On each side of a drone's landing gear a level member ties the front leg to the rear one. It also carries the ends of two cross tubes, on which a 10 kg tank hangs.

Measure from its middle. Fittings on the legs have round sockets, 16.15 mm in bore and 24 mm deep, whose floors are 104.5 mm to either side. Two more fittings with the same bore slide over the member and are gripped at 70 mm to either side, each bringing a cross tube. Screws pinch all four fittings on the member, and glue, wicked in once the gear stands true, holds them against twisting.

In a hard landing each cross tube presses down with 75 N. A sideways knock on the skids twists the member with 7.5 N m. People will also lift the craft by it: allow 120 N in the middle. Fertiliser and water reach it. Quantity: 400 a year.

Round sockets at both ends and sliding fittings between them call for a plain tube. I use 16 x 1.5 mm in 6061-T6, sawn to 209 mm, so that both ends stop on the socket floors and set the distance between the legs. It needs no holes, and the depot can cut a spare from stock. Anodising protects it from fertiliser.

The loads are small for this section. The cross tubes bend it with 75 N x 34.5 mm = 2.6 N m, or 11 MPa. Lifting gives 120 x 209 / 4 = 6.3 N m, or 28 MPa. The 7.5 N m twist gives 17 MPa in shear. The wall is thicker than these stresses ask, which leaves something for dents and for the grip of the fittings.

The model, in FreeCAD:

```python
"""Side brace. Z runs along the tube from one end; its middle, from which the brief measures, is at z = 104.5."""

import FreeCAD as App
import Part
from FreeCAD import Vector

LEG_D = 18
BRACE_D = 16
GEAR_WALL = 1.5
LEG_Y = 115
TEE_FLOOR = 1.5


def tee_seat(through):
    return through / 2 + TEE_FLOOR


SIDE_BRACE_L = 2 * (LEG_Y - tee_seat(LEG_D))


def tube(d, bore, length):
    body = Part.makeCylinder(d / 2, length)
    return body.cut(Part.makeCylinder(bore / 2, length))


d = BRACE_D
length = SIDE_BRACE_L
thickness = GEAR_WALL

result = tube(d, d - 2 * thickness, length)
Part.show(result)
```
